- Turns a toy's four-faced drum by one face for each stroke of a hand lever, and lets the lever return freely.
- Datum: the drum's end face, on its axis.
- Drum: a 6 mm square socket, 8 mm deep, with its inner support right at the bottom. A 2.5 mm steel axle runs through.
- The lever carries an acetal pawl, 3.25 to 4.85 mm from the datum. Its two springy struts stand opposite each other, tips at radius 16.7 mm, pushing at 40° to the tangent and outward. They can bend inward by about 1 mm. Seen from the lever they push anticlockwise, and at rest their tips stand 47° anticlockwise from the middle of a flat of the socket.
- Screw heads on the pawl come down to 1.35 mm from the datum, at radius 4.6. The lever's hub, 4.7 mm across, surrounds the axle and comes down to 1.3 mm.
- The stroke is 90°, and some lash is allowed: a sprung index at the drum's other end draws it into each face, and holds it while the lever returns.
- Worst case: drum held, 0.34 N m on the lever.
- 150,000 a year.

The struts push outward as well as round, so the teeth face inward, in a cup that holds the tips in. Four teeth match four faces. Each has a radial face 0.9 mm high, from radius 16.8 to 15.9, and the strut's square tip locks into the corner behind it. On the way back a 60° ramp bends the struts in by only 0.8 mm of radius. After 8° of lash the struts push the drum by 82°, and its index draws it the last 8°.

With two struts sharing the load, 0.34 N m puts 340/(2 x 16.4) = 10.4 N of tangential force on each tooth.

The cup's floor is 1.15 mm thick, which leaves 0.2 mm under the screw heads and 0.15 mm under the lever's hub, which keeps the spigot in the drum. The teeth are 3.9 mm deep and cover the pawl's full thickness.

A 5.85 mm square spigot, 8 mm long, drives the drum, with a 2.65 mm bore for the axle. PA6 is tough at the thin teeth and runs well against acetal. Everything draws along the axis, so the mould needs no slide.

The model, in CadQuery:

```python
"""Ratchet. The origin lies on the axis in the drum's middle: the drum's end face is at z = 26.65, and z points to the lever."""

from math import acos, asin, cos, degrees, radians, sin, tan
import cadquery as cq

DRAFT = 0.6  # of the cup's outside, degrees
DRUM_SQUARE = 6  # the drum's socket; the spigot is 0.15 smaller
SPIGOT = 8
AXLE_BORE = 2.65
PAWL_BAR = (15.4, 5.4, 60)  # radius, width, angle
PAWL_STRUT = (14.3, 17, 1)  # straight, so that it bears 0.34 N m twice over: radius of its root, length, thickness
RATCHET_R = (15.9, 16.8, 18.3)  # tooth tip, root, outside
RATCHET_X = (26.65, 27.8, 31.7)  # back, floor, rim
PAWL_LASH = 8  # degrees
PAWL_TIP_R = RATCHET_R[1] - 0.1
PAWL_ROOT_ANGLE = degrees(asin(PAWL_BAR[1] / 2 / PAWL_STRUT[0]))
PAWL_TIP_ANGLE = PAWL_ROOT_ANGLE + degrees(acos((PAWL_STRUT[0] ** 2 + PAWL_TIP_R**2 - PAWL_STRUT[1] ** 2) / (2 * PAWL_STRUT[0] * PAWL_TIP_R)))


def polar(r, angle):
    return r * cos(radians(angle)), r * sin(radians(angle))


def drum_spigot():
    side = DRUM_SQUARE - 0.15
    return (
        cq.Workplane("XY", origin=(0, 0, RATCHET_X[0]))
        .rect(side, side)
        .extrude(-SPIGOT)
        .edges("|Z")
        .fillet(0.5)
    )


def make_ratchet():  # a cup with one tooth for each face
    tip, root, outside = RATCHET_R
    back, floor, rim = RATCHET_X

    teeth = cq.Workplane("XY", origin=(0, 0, floor)).moveTo(*polar(tip, 0))
    for a in range(0, 360, 90):
        teeth = (
            teeth.threePointArc(polar((tip + root) / 2, a + 30), polar(root, a + 60))
            .threePointArc(polar(root, a + 75), polar(root, a + 90))
            .lineTo(*polar(tip, a + 90))
        )
    teeth = (
        teeth.close()
        .extrude(rim)
        .rotate((0, 0, 0), (0, 0, 1), PAWL_BAR[2] + PAWL_TIP_ANGLE + PAWL_LASH)
    )

    rim_r = outside + (rim - back) * tan(radians(DRAFT))
    bore = cq.Workplane("XY").circle(AXLE_BORE / 2).extrude(rim)
    return (
        cq.Workplane("XZ")
        .polyline([(0, back), (outside, back), (rim_r, rim), (0, rim)])
        .close()
        .revolve(360, (0, 0), (0, 1))
        .cut(teeth)
        .union(drum_spigot())
        .cut(bore)
    )


result = make_ratchet()
```
